- Bottom of a junction box on a robot's arm, where two cable carriers end.
- Datum: middle of its underside; x along the arm, z up.
- It lies on a frame 60 deep (y = ±30), with M3 threads at (−69, 20), (64, 20) and (−3, −21).
- First carrier, 52 wide, bolts on at y = −27.5 around x = −41, z = 29: M3, 28 apart across and 26 up.
- Second carrier, 52 wide, bolts on at x = 81: M3 at y = ±16, z = 38. Its cables enter at z = 16.
- Cable grips at both need 40 x 16 openings. Motor leads go down at (−47.5, −8) through a 24 mm grommet.
- An M4 earth stud at (29, −16.5).
- A lid is screwed on at the back, y = 27.5, x = ±50, z = 11.
- Each carrier pushes or pulls with about 20 N. Clean, dry air. 400 a year.

Flat faces at right angles and many holes suit laser-cut, bent sheet. DC01 steel, 1.5 thick, bends to a 1.5 mm radius and takes pressed-in nuts, which the M3 screws need because the sheet is too thin to tap. Powder coat protects it.

The floor is 55 wide and lies within the frame's 60. Two end walls rise to 51. The right one carries the second carrier. The first has a tab of its own at the front, 56 wide for the 52 mm carrier and also 51 high.

The rest of the front stays open, so that cables can be laid in from there before the lid closes it. Two small tabs at the back, 20 wide, hold the lid's nuts.

Reliefs 1.5 wide beside each tab keep the bends from tearing the floor. The earth stud is pressed into the floor, between the two cable entries.

The model, in CadQuery:

```python
"""Arm box tray."""

import cadquery as cq

RIGHT = (1, 0, 0)
LEFT = (-1, 0, 0)
UP = (0, 0, 1)
SIDES = (-1, 1)
CLEARANCE = 3.4  # M3
CLINCH = 4.2  # M3 clinch nut: shank
STUD = 4

# The Y module
Y_WIDTH, Y_STROKE, Y_SLIDER = 110, 350, 92
MOTOR_CASE, MOTOR_SHAFT = 52.5, 25
END_PLATE = 10
SLIDER_NOTCH = 8  # depth. It sinks the nut's flange and takes the bumpers
BUFFER = 18  # length of the large bumpers
STOP_GAP = BUFFER - SLIDER_NOTCH  # from the slider's end to the plate or the drive block, as the bumpers touch
OVERTRAVEL = 3
MOTOR_TIP = 41  # from the drive block's face
GROMMET = 24  # hole
Y_GROMMET_UP = 38
Y_TIP, Y_BACK, Y_MID = 590, 505, 212
Y_TOP = Y_MID + Y_WIDTH / 2
FIRST = END_PLATE + STOP_GAP + OVERTRAVEL  # the slider's tail end at the start of its stroke
DRIVE_AT = FIRST + Y_STROKE + Y_SLIDER + OVERTRAVEL + STOP_GAP
LEADS_AT = DRIVE_AT + MOTOR_TIP + MOTOR_SHAFT + MOTOR_CASE  # where the motor's leads leave the module

# The cable carriers
CARRIER_HEIGHT, CARRIER_WIDTH = 32, 52
CARRIER_WINDOW = (40, 16, 3)
ROOT_SCREWS = [(s * 16, 22) for s in SIDES]
HEAD_SCREWS = [(s * 14, t * 13) for s in SIDES for t in SIDES]
RUN = CARRIER_HEIGHT / 2 + 0.1  # a lower run's pivots over what it lies on
X_HEAD_UP = 296

# The box
SHEET, BEND, RELIEF, TAB_SCREW = 1.5, 1.5, 1.5, 11
LENGTH, WIDTH, HEIGHT = 162, 58, 54
TABS = ((1, -50, 20, 18, TAB_SCREW), (1, 50, 20, 18, TAB_SCREW), (-1, -41, CARRIER_WIDTH + 4, 51, 0))  # side, middle, width, height, height of the lid's screw
ARM_BOX_AT = (41, 475, Y_TOP)
ARM_BOX_SCREWS = ((-28, 495), (105, 495), (38, 454))  # two into the Y frame's ledge, one through its wall
ARM_STUD = (70, 458.5)

half, side, outer = LENGTH / 2, WIDTH / 2 - SHEET, BEND + SHEET
x0, y0, z0 = ARM_BOX_AT


def flange(out, reach, middle, width, height):
    """Bends a wall up from the sheet on z = 0; its outer face stands at reach along out."""
    origin = (middle, 0, 0) if out[1] else (0, middle, 0)
    normal = cq.Vector(out).cross(cq.Vector(UP))
    return (
        cq.Workplane(cq.Plane(origin=origin, xDir=out, normal=normal))
        .moveTo(reach - outer - 1, 0)
        .lineTo(reach - outer, 0)
        .tangentArcPoint((reach, outer), relative=False)
        .lineTo(reach, height)
        .lineTo(reach - SHEET, height)
        .lineTo(reach - SHEET, outer)
        .tangentArcPoint((reach - outer, SHEET), relative=False)
        .lineTo(reach - outer - 1, SHEET)
        .close()
        .extrude(width / 2, both=True)
    )


# The floor, the end walls and the tabs
part = cq.Workplane("XY").box(2 * (half - outer), 2 * (side - 0.2), SHEET, centered=(True, True, False))
for s, x, width, height, _ in TABS:
    relief = (
        cq.Workplane("XY")
        .box(width + 2 * RELIEF, outer + 1, SHEET, centered=(True, True, False))
        .translate((x, s * (side - (outer + 1) / 2), 0))
    )
    part = part.cut(relief).union(flange((0, s, 0), side, x, width, height))
for out in (LEFT, RIGHT):
    part = part.union(flange(out, half, 0, 2 * side - 0.4, HEIGHT - outer))

# Windows for the cord grips
window_width, window_height, window_radius = CARRIER_WINDOW
part = part.cut(
    cq.Workplane("YZ", origin=(half, 0, RUN))
    .rect(window_width, window_height)
    .extrude(-SHEET)
    .edges("|X")
    .fillet(window_radius)
)
part = part.cut(
    cq.Workplane("XZ", origin=(-x0, -side, X_HEAD_UP - z0))
    .rect(window_width, window_height)
    .extrude(-SHEET)
    .edges("|Y")
    .fillet(window_radius)
)

# Frame screws, earth stud and motor leads, in the floor
floor = cq.Workplane("XY")
part = part.cut(floor.pushPoints([(x - x0, y - y0) for x, y in ARM_BOX_SCREWS]).circle(CLEARANCE / 2).extrude(SHEET))
part = part.cut(floor.pushPoints([(ARM_STUD[0] - x0, ARM_STUD[1] - y0)]).circle(STUD / 2).extrude(SHEET))
part = part.cut(
    floor.pushPoints([(Y_TIP - LEADS_AT - x0, Y_BACK - Y_GROMMET_UP - y0)]).circle(GROMMET / 2).extrude(SHEET)
)

# Y carrier
part = part.cut(
    cq.Workplane("YZ", origin=(half, 0, RUN)).pushPoints(ROOT_SCREWS).circle(CLINCH / 2).extrude(-SHEET)
)

# X carrier
part = part.cut(
    cq.Workplane("XZ", origin=(-x0, -side, X_HEAD_UP - z0))
    .pushPoints(HEAD_SCREWS)
    .circle(CLINCH / 2)
    .extrude(-SHEET)
)

# Lid, back
part = part.cut(
    cq.Workplane("XZ", origin=(0, side, 0))
    .pushPoints([(x, z) for _, x, _, _, z in TABS if z])
    .circle(CLINCH / 2)
    .extrude(SHEET)
)

result = part
```
